Where the lead leaves a hobby servo, it gets pulled and bent by its owner, and engine oil and dust reach it. This piece has to hold the lead, protect it from the case's edge and fill the opening.
- Lead: three round cores side by side, 1.2 mm each, 3.6 x 1.2 together.
- Opening: 5.6 wide and 3 high, in a wall about 1.07 thick. It is split across its height, 1 mm from one edge, and the two case parts close on the piece. The chamfer of the case's bottom edge, 0.9 x 0.9, starts 0.1 mm below that same edge of the opening.
- Inside the wall: a seat 7.36 wide, 3 high and 2 deep.
- The lead is threaded through before it is soldered.
- The servo is tilted into a close tray, so whatever stands outside must give way.
- Quantity: 300,000 a year.

Soft rubber can seal, grip and bend at once, and NBR stands engine oil. The piece is moulded, parted on its middle plane, with a side core for the lead's way.

The way is 3.5 x 1.05 mm, smaller than the lead in both directions, so the rubber is tight on the cores along its whole length. The neck is 3.4 mm high in a 3 mm opening. Closing the case squeezes it by 0.4 mm and tightens that grip.

Pull is taken by wings inside the wall. At 7.2 mm they are 0.8 mm wider than the opening on each side. Outside, a 7 x 4.2 mm flange covers the opening's edges. Along the bottom it bears on only 0.1 mm of wall and stands free over the chamfer for the other 0.5 mm, so there the squeezed neck has to keep oil and dust out. The neck between them is 1.15 mm long, just over the wall's thickness.

A sleeve tapers from the flange to 5.6 x 3 mm at 5.8 mm from the wall. It spreads the lead's bend and folds aside in the tray.

CAD program (CadQuery, mm):

```python
"""Grommet. Along x: the flange lies against the case at x = 0, the sleeve points to -x."""

from math import radians, tan
import cadquery as cq

CASE_L = 40.2
DRAFT = 0.5
LOWER_SEAM, UPPER_SEAM = 2, 23.8
FLARE = (UPPER_SEAM - LOWER_SEAM) * tan(radians(DRAFT))
FOOT_L = CASE_L + 2 * FLARE
FIT = 0.08
BAY_L = 38.45
GROMMET_NECK = (5.6, 3.4)
GROMMET_WINGS = (7.2, 3)
GROMMET_FLANGE, GROMMET_ROOT, GROMMET_TIP = (7, 4.2), (6, 3.4), (5.6, 3)
GROMMET_FLANGE_T, GROMMET_L, GROMMET_R = 1, 5.8, 0.9
GROMMET_WAY = (3.5, 1.05)  # tight on the lead over its whole length
GROMMET_NECK_L = (FOOT_L - BAY_L) / 2 + FIT

root = cq.Sketch().rect(*GROMMET_ROOT).vertices().fillet(GROMMET_R)
tip = cq.Sketch().rect(*GROMMET_TIP).vertices().fillet(GROMMET_R)
sleeve = (
    cq.Workplane("YZ")
    .workplane(offset=-GROMMET_L)
    .placeSketch(tip, root.moved(cq.Location(cq.Vector(0, 0, GROMMET_L - GROMMET_FLANGE_T))))
    .loft()
)
flange = (
    cq.Workplane("YZ")
    .rect(*GROMMET_FLANGE)
    .extrude(-GROMMET_FLANGE_T)
    .edges("|X")
    .fillet(GROMMET_R)
)
neck = cq.Workplane("YZ").rect(*GROMMET_NECK).extrude(GROMMET_NECK_L)
wings = (
    cq.Workplane("YZ")
    .workplane(offset=GROMMET_NECK_L)
    .rect(*GROMMET_WINGS)
    .extrude(GROMMET_FLANGE_T)
)
way = cq.Workplane("YZ").slot2D(*GROMMET_WAY).extrude(GROMMET_L, both=True)

result = sleeve.union(flange).union(neck).union(wings).cut(way)
```
